In a scrubber's dirty-water tank, the vacuum motor hangs under the floor and draws its air from above the water. This pipe leads the air down to it. The higher its mouth, the more water the tank can hold.

Datum: the underside of the tank's floor, which is 10 mm thick.
- Motor inlet: a round socket for 50 mm pipe, reaching 20 mm below the datum.
- Floor: a rubber seal for 50 mm pipe.
- Top: a float shut-off unit slips 20 mm over the pipe and stands 84 mm above its end.
- The tank's rim is 294 mm above the datum, and the unit must stay below it.
- The air arrives through a hose of 30 mm bore. Suction up to 15 kPa.
- Dirty water, detergent, up to 50 °C. 300 a year.

Seal, motor and float unit all ask for 50 mm pipe, so a length of ordinary PVC pipe does it. It doesn't corrode, and the float unit can be glued on.

The length is the real choice. The float unit needs 84 mm under a rim at 294, so the pipe may end at 210 mm at most. I stop at 195, which leaves 15 mm below the rim for the tank's loose moulding tolerance. With the 20 mm in the motor's socket, that makes 215 mm.

A 3 mm wall leaves a 44 mm bore. That is twice the area of the 30 mm hose, so the pipe doesn't throttle the air. Suction hardly loads it: 0.015 × 25 / 3 = 0.13 MPa round the wall. The pipe is sawn square at both ends and has no holes, since any opening lower down would let water into the motor.

CAD program (CadQuery, mm):

```python
"""Standpipe. z = 0 is its lower end, 20 mm below the underside of the tank's floor."""

import cadquery as cq

STANDPIPE = (50, 3)
STANDPIPE_L = 215

d, wall = STANDPIPE

result = cq.Workplane("XY").circle(d / 2).circle(d / 2 - wall).extrude(STANDPIPE_L)
```
